Air has to pass from a fixed column into a wheel that turns below it on the same axis. Take the column's downward-facing roof as datum. It has an M16 thread, 16 mm deep, with the air supply behind it. The wheel has a 20 mm socket whose mouth, with a 1 mm chamfer to let the O-ring in, is 39 mm below the roof and whose floor is 59 mm below; a 10 mm hole leads on from there. The wheel turns half a turn either way at up to 80 rpm. Pressure is 6 bar, or vacuum. The way through must be at least 6 mm wide. Seal with an O-ring 15.3 × 3 mm. One per machine, so 30 yearly.

The pipe stays with the column and the wheel turns round its lower end. I turn it from brass bar: it cuts easily and doesn't rust in damp air.

An M16 thread, 8 mm long above a 4 mm undercut, draws a 19.4 mm shoulder against the roof. The pipe has no flats for a spanner: I turn it in by hand and set it in thread locker, which seals the thread and keeps the wheel from working it loose. The pipe ends 55 mm below, which puts 16 mm in the socket and leaves 4 mm to its floor. The diameter leaves 0.6 mm in the 20 mm socket, or 0.3 mm a side. It needs that much: the M16 thread doesn't centre the pipe, and its play can let it sit 0.2 mm off the axis. A 19.9 mm end, with 0.05 mm a side, could then rub hard in the wheel. The play doesn't change the groove's floor, and 0.2 mm off the axis the cord is still squeezed by 15%.

The O-ring groove has a 15.3 mm floor and squeezes the 3 mm cord to 2.35 mm, or 22%. It lies 10 mm inside the socket's mouth. A 1 mm chamfer at the tip leads the pipe in. The bore is 7 mm, which leaves 3 mm of wall at the undercut, the thinnest place.

CAD program (CadQuery, mm):

```python
"""Air pipe."""

import cadquery as cq

COLUMN_Z = 1255
AIR_PIPE_D = 20
AIR_PIPE_PLAY = 0.6  # in the wheel's socket: the M16 thread can let the pipe sit 0.2 off the axis
AIR_BORE = 7
AIR_ROOF = COLUMN_Z + 45

O_DEPTH = 4.7
O_WIDTH = 4

tip, d = COLUMN_Z - 10 - AIR_ROOF, AIR_PIPE_D - AIR_PIPE_PLAY

pipe = (
    cq.Workplane("XY", origin=(0, 0, tip))
    .circle(d / 2)
    .extrude(-tip)
    .faces("<Z")
    .edges()
    .chamfer(1)
)

o_groove = (
    cq.Workplane("XY", origin=(0, 0, tip + 6 - O_WIDTH / 2))
    .circle(AIR_PIPE_D / 2)
    .circle((AIR_PIPE_D - O_DEPTH) / 2)
    .extrude(O_WIDTH)
)

# M16 thread above its undercut
undercut = cq.Workplane("XY").circle(13 / 2).extrude(4)
thread = (
    cq.Workplane("XY", origin=(0, 0, 4))
    .circle(16 / 2)
    .extrude(8)
    .faces(">Z")
    .edges()
    .chamfer(1.3)
)

result = (
    pipe.cut(o_groove)
    .union(undercut)
    .union(thread)
    .faces(">Z")
    .workplane(origin=(0, 0, 12))
    .hole(AIR_BORE)
)
```
